Under a rivet tool's stem bottle sits a carrier for the spares tray and a spanner. Datum: the bottle's axis and base.

- Bottle: HDPE, 48 x 30 mm with round ends, the one at the spanner cut to an upright flat 21.4 mm off the axis. Each flat side has a groove 22 mm wide and 1 mm deep, 3.3 to 6.5 mm above the base.
- Spanner: 1.5 mm thick and 18.5 mm wide, upright, centred 22.25 mm off the axis at one end. Its shoulders rest on the carrier's rim, 6.5 mm above the base, and its foot hangs 28 mm below them.
- Tray: 18 mm wide and 19.2 mm high at its inner end, growing by 0.5° a side outward, sliding out at the other end and pushed by a thumb from below. Two spring barbs, 9.85 mm off the axis toward the mouth and 15.5 to 18 mm above its underside, need notches.
- The bottle stops at any angle between the tool's handles, so nothing may pass 28 mm from the axis.
- Users want to gauge 3.2, 4.8 and 6.4 mm rivets here.
- 20,000 a year.

One polypropylene moulding can do all of this, and PP bends enough to snap on. Four barbs, 0.8 mm deep, catch the bottle's grooves, so no screws are needed.

The plan is 53.5 x 34 mm with round ends. Its 26.75 mm radius stays inside the 28 mm circle at any angle. The height is 29 mm, which hides the spanner's 28 mm foot in its slot.

The tray runs in a tunnel that widens toward its mouth, so the slide that forms it can draw out. It hangs on two lips, 1.5 mm thick at the closed end and 1.1 mm at the mouth, with a 15 mm slot between them for the thumb. Notches in the tunnel's sides take the tray's barbs.

Three holes in one face, 3.6, 5.5 and 7.0 mm, gauge the rivets and need one more slide. Hollows beside the tunnel keep the plastic thin, with 1.6 mm as the basic wall.

The model, in CadQuery:

```python
"""Holder. The z axis is the bottle's; z = 0 is the holder's underside, and the bottle's base is at ROOF_Z, 22.5 mm above it."""

import math

import cadquery as cq

BOTTLE_W = 48
BOTTLE_R = 6
BOTTLE_T = 30
BOTTLE_SEAT = 6.5
BOTTLE_FLAT = 21.4
BARB_X, BARB_W, BARB_H, BARB_Z = 7.5, 5, 0.8, 3.6  # the holder's barbs, above the bottle's base
HOLDER_W, HOLDER_H, HOLDER_R = 53.5, 29, 5
HOLDER_T, HOLDER_WALL, HOLDER_DRAFT, MOULD_DRAFT, MOULD_PLAY = 34, 1.6, 0.8, 0.5, 0.2
GAUGES, GAUGE_PITCH, GAUGE_Z = (5.5, 7, 3.6), 14.5, 11.5  # holes that gauge rivets of 4.8, 6.4 and 3.2
SLOT_W, SLOT_END = 15, -18
TRAY_W, TRAY_END, LIP = 18, -19.7, 1.5
SPARE_X = 2.6
SPARE_PITCH = 14.5
POST_L = 4.5
POST_H = 18
CATCH_TALL = 2.5
SPANNER_T = 1.5
SPANNER_W = 18.5
ROOF_Z = HOLDER_H - BOTTLE_SEAT
TRAY_H = ROOF_Z - HOLDER_WALL - LIP - MOULD_PLAY
POST_X = SPARE_X + SPARE_PITCH / 2
SEAT_Y = BOTTLE_T / 2 + MOULD_PLAY
SPANNER_X = -BOTTLE_FLAT - 0.1 - SPANNER_T / 2
SIDES = (-1, 1)  # left and right, or front and back


def oval(plan, width, thick, radius):
    """The plan of bottle and holder: a circle with two flats and rounded corners."""
    r, h = width / 2, thick / 2
    cx, cy = math.sqrt((r - radius) ** 2 - (h - radius) ** 2), h - radius  # centre of a corner
    px, py = cx * r / (r - radius), cy * r / (r - radius)  # where the corner meets the circle
    return (
        plan.moveTo(-cx, -h)
        .lineTo(cx, -h)
        .tangentArcPoint((px, -py), relative=False)
        .threePointArc((r, 0), (px, py))
        .tangentArcPoint((cx, h), relative=False)
        .lineTo(-cx, h)
        .tangentArcPoint((-px, py), relative=False)
        .threePointArc((-r, 0), (-px, -py))
        .tangentArcPoint((-cx, -h), relative=False)
        .close()
    )


def oval_block(z, width, thick, radius, length, draft):
    """An oval at height z, drawn out along z; a positive draft narrows it."""
    d = abs(length) * math.tan(math.radians(draft))
    start = oval(cq.Workplane("XY", origin=(0, 0, z)), width, thick, radius)
    return oval(start.workplane(offset=length), width - 2 * d, thick - 2 * d, radius - d).loft()


def rect_block(plan, width, height, length, draft):
    """A rectangle drawn out along the plan's normal; a positive draft narrows it."""
    d = abs(length) * math.tan(math.radians(draft))
    return plan.rect(width, height).workplane(offset=length).rect(width - 2 * d, height - 2 * d).loft()


def holder_outside():
    block = oval_block(HOLDER_H, HOLDER_W, HOLDER_T, HOLDER_R, -HOLDER_H, HOLDER_DRAFT)
    return block.faces("<Z").edges().fillet(0.8)


def holder_through():
    """What is cored from below: the spanner's slot, and the room under each barb."""
    rooms = rect_block(
        cq.Workplane("XY", origin=(SPANNER_X, 0, ROOF_Z - 5)),
        SPANNER_T + 1.5 * MOULD_PLAY, SPANNER_W + 2 * MOULD_PLAY, 5 - ROOF_Z, -MOULD_DRAFT,
    )
    for sx in SIDES:
        for sy in SIDES:
            plan = cq.Workplane("XY", origin=(sx * BARB_X, sy * (SEAT_Y - 1.7), ROOF_Z + BARB_Z))
            rooms = rooms.union(rect_block(plan, BARB_W + 0.6, 3.4, -ROOF_Z - BARB_Z, -MOULD_DRAFT))
    return rooms


def holder_well():
    """What is cored from above: the seats of bottle and spanner, the hollows beside the tunnel, and the notches of the tray's detent."""
    tunnel_wall = TRAY_W / 2 + 2 * MOULD_PLAY + HOLDER_WALL
    well = oval_block(ROOF_Z, BOTTLE_W + 2 * MOULD_PLAY, 2 * SEAT_Y - 0.2, BOTTLE_R, BOTTLE_SEAT, -HOLDER_DRAFT)
    well = well.union(
        cq.Workplane("XY", origin=(SPANNER_X, 0, ROOF_Z))
        .rect(SPANNER_T + 2 * MOULD_PLAY, SPANNER_W + 2.5 * MOULD_PLAY)
        .extrude(BOTTLE_SEAT, taper=-HOLDER_DRAFT)
    )
    well = well.union(
        cq.Workplane("XY", origin=(SPANNER_X, 0, ROOF_Z - 5))
        .rect(SPANNER_T + MOULD_PLAY, SPANNER_W + 1.5 * MOULD_PLAY)
        .extrude(5, taper=-MOULD_DRAFT)
    )
    depth = HOLDER_WALL - ROOF_Z
    hollows = oval_block(ROOF_Z, BOTTLE_W - MOULD_PLAY, BOTTLE_T - MOULD_PLAY, BOTTLE_R, depth, HOLDER_DRAFT)
    hollows = hollows.cut(
        rect_block(cq.Workplane("XY", origin=(0, 0, ROOF_Z)), HOLDER_W, 2 * tunnel_wall, depth, -HOLDER_DRAFT)
    )
    well = well.union(hollows)
    for s in SIDES:
        plan = cq.Workplane("XY", origin=(POST_X, s * (TRAY_W / 2 + 1), ROOF_Z))
        well = well.union(rect_block(plan, POST_L - 0.8, 3, LIP + POST_H - CATCH_TALL - 1 - ROOF_Z, MOULD_DRAFT))
    for s in SIDES:  # barbs
        for x in (-BARB_X, BARB_X):
            barb = (
                cq.Workplane("YZ", origin=(x, s * BOTTLE_T / 2, ROOF_Z + BARB_Z))
                .polyline([
                    (s, 0),
                    (-s * BARB_H, 0),
                    (-s * BARB_H, 0.5),
                    (s * 0.3, BOTTLE_SEAT - BARB_Z - 0.2),
                    (s, BOTTLE_SEAT - BARB_Z - 0.2),
                ])
                .close()
                .extrude(BARB_W / 2, both=True)
            )
            well = well.cut(barb)
    return well


def holder_tunnel():
    """The tray's tunnel, which widens toward its mouth on the right."""
    height = TRAY_H + MOULD_PLAY
    plan = cq.Workplane("YZ", origin=(TRAY_END, 0, LIP + height / 2))
    return rect_block(plan, TRAY_W + 2 * MOULD_PLAY, height, HOLDER_W, -MOULD_DRAFT)


def holder_gauges():
    pins = cq.Workplane("XZ")
    for k, d in enumerate(GAUGES):
        pins = pins.union(
            cq.Workplane("XZ").moveTo((k - 1) * GAUGE_PITCH, GAUGE_Z).circle(d / 2).extrude(HOLDER_T)
        )
    return pins


holder = holder_outside()
for room in (holder_well(), holder_through(), holder_tunnel(), holder_gauges()):
    holder = holder.cut(room)
holder = holder.cut(
    cq.Workplane("XY", origin=(SLOT_END, 0, 0)).box(HOLDER_W, SLOT_W, LIP, centered=(False, True, False))
)

result = holder
```
